We need a folding blade for a two-blade drone rotor that turns anticlockwise, seen from above. The datum is the blade's pivot, 35 mm from the rotor's axis.

- The pivot screw is 10 mm thick. Washers 30 mm across lie on the blade's two faces, 10 mm apart; a disc spring presses them on and takes up the blade's tolerance.
- Each washer has four pegs, 4.3 mm thick and 2.5 mm long, on an 11.6 mm radius. They must lock to the blade, so that it turns together with its washers.
- The next rotor allows a tip at most 665 mm from the pivot.
- Each blade lifts 61 N in hover at 1,585 rpm and 86 N in gusts at 1,875 rpm. Full motor torque drives it at 2,100 rpm, where it must not flutter.
- Sun, rain and farm chemicals.
- 240,000 a year.

A long blade needs the least power, so this one reaches 651 mm from its pivot. The chord grows to 103 mm at 200 mm out and narrows to 19 mm at the tip, while the pitch falls from 18° to 7°.

Stiffness against flutter asks for thickness: 10 mm near the root and 7.4 mm at half span. Moulded solid, that would sink and warp. The blade is therefore the second shot, over a core up to 4.2 mm thick, which leaves walls of about 3 mm near the root, 2.3 mm at half span and 1.8 mm at the core's end, 445 mm out. Beyond that the blade is solid, 5.5 mm thick at first, and may sink slightly there. Small 3 mm pips centre the core in the mould. I estimate flutter at 2,500 rpm in moist nylon, still to be tested.

The eye is 32 mm across and 10 mm thick, bored 10.2 mm. Twelve blind holes in each face thin its walls, and four of them grip the washer's pegs. Glass-filled nylon gives stiffness at a price that suits a part farmers will replace.

The model, in CadQuery:

```python
"""Blade CCW. hand 1 turns anticlockwise, seen from above; whole: with the room of its core filled."""

import math
import cadquery as cq

SIDES = (1, -1)  # back and face of the blade, upper and lower face of the eye
ROTOR_D = 1372
STUD_R = 35
STUD_D = 10
EYE_D = 32
EYE_T = 10
EYE_CORE_D = 4.2
EYE_CORE_R = 11.6
BLADE = [(8, 12, -12, 0, 9.4, 0), (22, 15, -15, 0, 9.4, 0), (42, 18, -21, 4, 9.6, -0.4), (78, 25, -40, 14, 10, 0), (130, 34, -66, 18, 9.5, 4),
         (200, 35, -68, 16, 8.8, 8), (320, 30, -56, 12, 7.4, 13), (450, 23, -43, 9.5, 5.4, 19), (560, 17, -33, 8, 3.6, 24),
         (620, 10, -27, 7, 2.4, 27), (ROTOR_D / 2 - STUD_R, -4, -23, 7, 1.6, 29)]
AEROFOIL = [(0, 0), (0.05, 0.62), (0.15, 0.93), (0.32, 1), (0.55, 0.72), (0.8, 0.3), (1, 0)]  # along the chord, share of the thickness
BLADE_CORE = [*[(0.16, 0.66, 3.8)] * 2, (0.12, 0.65, 4), (0.08, 0.65, 4.2), (0.06, 0.63, 4), (0.07, 0.61, 3.6), (0.1, 0.55, 2.8), *[(0.16, 0.48, 1.8)] * 4]
CORE_START, CORE_END, CORE_EDGE, CORE_PIP, GATE_STUB = 16.5, 445, 1.4, 3, 0.1
CORE_PIPS = [(40, 5), (78, 4), (130, 2), (200, 2), (320, 2), (430, 2)]  # they centre the core in the second mould


def tan(a):
    return math.tan(math.radians(a))


def blade_line(station, hand, skin, core=None):
    """Points of one section of the blade or its core, from leading to trailing edge: its back (skin 1), camber line (0) or face (-1)."""
    x, lead, trail, angle, thick, rise = station
    start, end, thick = core or (0, 1, thick)
    points, edge = [], CORE_EDGE if core else 0.9
    for share, full in AEROFOIL:
        f = start + share * (end - start)
        y = lead + f * (trail - lead)
        camber = 0.16 * (lead - trail) * f * (1 - f) * min(angle / 7, 1)
        points.append(cq.Vector(x, hand * y, rise + y * tan(angle) + camber + skin * (edge + (thick - edge) * full) / 2))
    return points


def chord_curve(points):
    return cq.Edge.makeSpline(points, parameters=[0, 0.07, 0.17, 0.33, 0.55, 0.8, 1])


def blade_body(hand, core=False, start=CORE_START):
    sections = []
    for station, inner in zip(BLADE, BLADE_CORE):
        back, face = (blade_line(station, hand, skin, inner if core else None) for skin in SIDES)
        sections.append(cq.Wire.assembleEdges([
            chord_curve(back),
            cq.Edge.makeLine(back[-1], face[-1]),
            chord_curve(face),
            cq.Edge.makeLine(face[0], back[0]),
        ]))
    body = cq.Workplane(obj=cq.Solid.makeLoft(sections))
    if core:
        room = cq.Workplane("XY", origin=(start, -80, -30)).box(CORE_END - start, 160, 80, centered=False)
        body = body.intersect(room)
    return body


hand = 1
whole = False

eye_r = EYE_D / 2 - EYE_T / 2 * tan(2)
eye = (
    cq.Workplane("XZ")
    .polyline([(0, -EYE_T / 2), (-eye_r, -EYE_T / 2), (-EYE_D / 2, 0), (-eye_r, EYE_T / 2), (0, EYE_T / 2)])
    .close()
    .revolve(360, (0, 0, 0), (0, 1, 0))
)
flat = cq.Workplane("XY", origin=(1 - EYE_D / 2, 0, 0)).rect(2, 4).extrude(3, taper=0.6)  # flat for the gate
stud = cq.Workplane("XY").circle((STUD_D + 0.2) / 2).extrude(EYE_T / 2, both=True)

blade = blade_body(hand).union(eye).union(flat).cut(stud)

for s in SIDES:  # the eye is cored out under the washers
    depth = EYE_T / 2 - 1.5
    pocket = cq.Solid.makeCone(
        EYE_CORE_D / 2, EYE_CORE_D / 2 - depth * tan(2), depth, cq.Vector(0, 0, s * EYE_T / 2), cq.Vector(0, 0, -s)
    )
    blade = blade.cut(
        cq.Workplane("XY").polarArray(EYE_CORE_R, 0, 360, 12).eachpoint(lambda loc: pocket.moved(loc))
    )

if not whole:
    pips = cq.Workplane("XY", origin=(0, 0, -20)).pushPoints(CORE_PIPS).circle(CORE_PIP / 2).extrude(60)
    blade = blade.cut(pips).cut(blade_body(hand, True, CORE_START - GATE_STUB))

result = blade
```
